- Keeps brake dust and water away from the pressure seal of a caliper piston. It holds no pressure.
- Groove in the cylinder: 35.2 mm in diameter, 2.2 mm wide, 1.5 mm from the mouth.
- Piston: 31.66 mm before hard anodising, bore clearance about 0.05 mm on the diameter after it.
- The piston moves a few tenths of a millimetre at each stop and creeps outward 7.8 mm over the life of the pads.
- The ring is folded into its groove by hand, wet with brake fluid, before the piston goes in.
- DOT 3 or 4 fluid, heat from the pads, mud, salt.
- 30,000 a year.

Brake fluid rules out nitrile rubber, so the ring is EPDM, compression moulded.

It has two narrow lips instead of one broad band. The outer lip scrapes dirt, the inner one backs it up, and the 0.5 mm deep V between them holds grease. Narrow lips also drag less on the piston.

The heel is 35.2 mm across and fits the groove floor. The anodised piston is 31.70 mm across. The section is 2.15 mm high in a room of 1.75 mm, so the lips press on the piston with 0.40 mm of squeeze. At 1.6 mm wide in a 2.2 mm groove, the rubber has 0.6 mm to bulge into and does not jam the piston.

The mould parts at mid-width, through the bottom of the V, which keeps flash off the lips. The flash on the heel is trimmed. The lips stretch by about 3% to come off the core.

The model, in CadQuery:

```python
"""Wiper ring. Two lips with a grease groove between them, drawn free"""

import cadquery as cq

WIPER_GROOVE_D = 35.2
WIPER_T = 2.15
WIPER_W = 1.6

heel, lip = WIPER_GROOVE_D / 2, WIPER_GROOVE_D / 2 - WIPER_T

result = (
    cq.Workplane("XZ")
    .polyline(
        [
            (heel, 0),
            (heel, WIPER_W),
            (lip, WIPER_W),
            (lip, WIPER_W - 0.4),
            (lip + 0.5, WIPER_W / 2),
            (lip, 0.4),
            (lip, 0),
        ]
    )
    .close()
    .revolve(360, (0, 0, 0), (0, 1, 0))
)
```
